The brush of a pool robot hangs between two rigid arms. At its undriven end this part joins the brush to its bearing. The brush is held in place first, and the part is then fitted from outside the arm.

Datum: a plane 0.4 mm outside the bearing bush's flange; inward is toward the brush.

- Bush: flange 23 mm across; bore 14.6 mm narrowing to 14.3 mm, ending 13 mm inward.
- Brush end cap: hexagonal socket, 11.95 mm across flats, with its mouth 13.4 mm and its floor 23.6 mm inward. Behind the floor is a 3.4 mm hole for a 4.2 × 13 mm screw.
- A closing plate stands 9.1 mm outward.
- Load: about 5 N across the axis, at 93 rpm.
- It turns with the brush and limits its end play.
- Sandy pool water, no grease.
- 40,000 a year.

Since the arms cannot spread, the journal has to enter through the bush from outside and lock to the brush beyond it. One acetal moulding does this; acetal runs well on a plastic bush in water.

The journal is 14.3 mm across at the flange and tapers with the bore, leaving about 0.3 mm for sand to wash through. Beyond the bush it becomes a hexagon, 11.8 mm across flats and 10.3 mm long, which turns with the end cap. Its tip bears on the socket's floor, so the screw clamps the two without pinching the bush.

A well, 9.1 mm across at its mouth, runs through the journal to 3 mm from the tip. The screw's head sits there, clear of the closing plate, and the well keeps the walls thin enough to mould without sinks. The 23 mm head is 2.8 mm thick and meets the bush's flange after 0.4 mm of play.

CAD program (OpenSCAD, mm):

```openscad
// Roller stub.

$fn = 96;

DRAFT = 0.6;
WALL = 3;
CLEAR = 4.6;
WEB = 2.8;
FACE = 8;
ROLLER_CAP_END = 119.2;
STUB_D = 14;
STUB_HEX = 11.8;
STUB_X = 109;
BRUSH_GEAR_X = 132.6;
ROLLER_BUSH_D = 18;

shoulder = ROLLER_CAP_END + 0.1 - BRUSH_GEAR_X;
tip = STUB_X - BRUSH_GEAR_X;
eps = 0.01;

function lean(height, degrees = DRAFT) = abs(height) * tan(degrees);

// Stands on z0 and reaches to z1, above or below it.
module span(z0, z1) {
    translate([0, 0, z0])
        mirror([0, 0, z1 < z0 ? 1 : 0])
            children();
}

// A drafted boss or cored hole, at its full size on z0.
module peg(d, z0, z1, draft = DRAFT) {
    h = abs(z1 - z0);
    span(z0, z1)
        cylinder(h = h, r1 = d / 2, r2 = d / 2 - lean(h, draft));
}

module bore(d, z0, z1) {
    peg(d, z0, z1, 0);
}

// A hexagon from z0 to z1, narrowing by its draft.
module hexagon(across, z0, z1) {
    h = abs(z1 - z0);
    span(z0, z1)
        cylinder(h = h, r1 = across / 2 / cos(30),
                 r2 = (across / 2 - lean(h)) / cos(30), $fn = 6);
}

// The journal and hexagon that reach through the bush into a roller cap; z = 0 is the thrust face.
difference() {
    union() {
        peg(ROLLER_BUSH_D + 5, 0, WEB, 3);
        peg(STUB_D + 0.3, 0, shoulder);
        hexagon(STUB_HEX, shoulder, tip);
    }
    peg(9.2, FACE, tip + WALL);
    bore(CLEAR, tip - eps, 0);
}
```
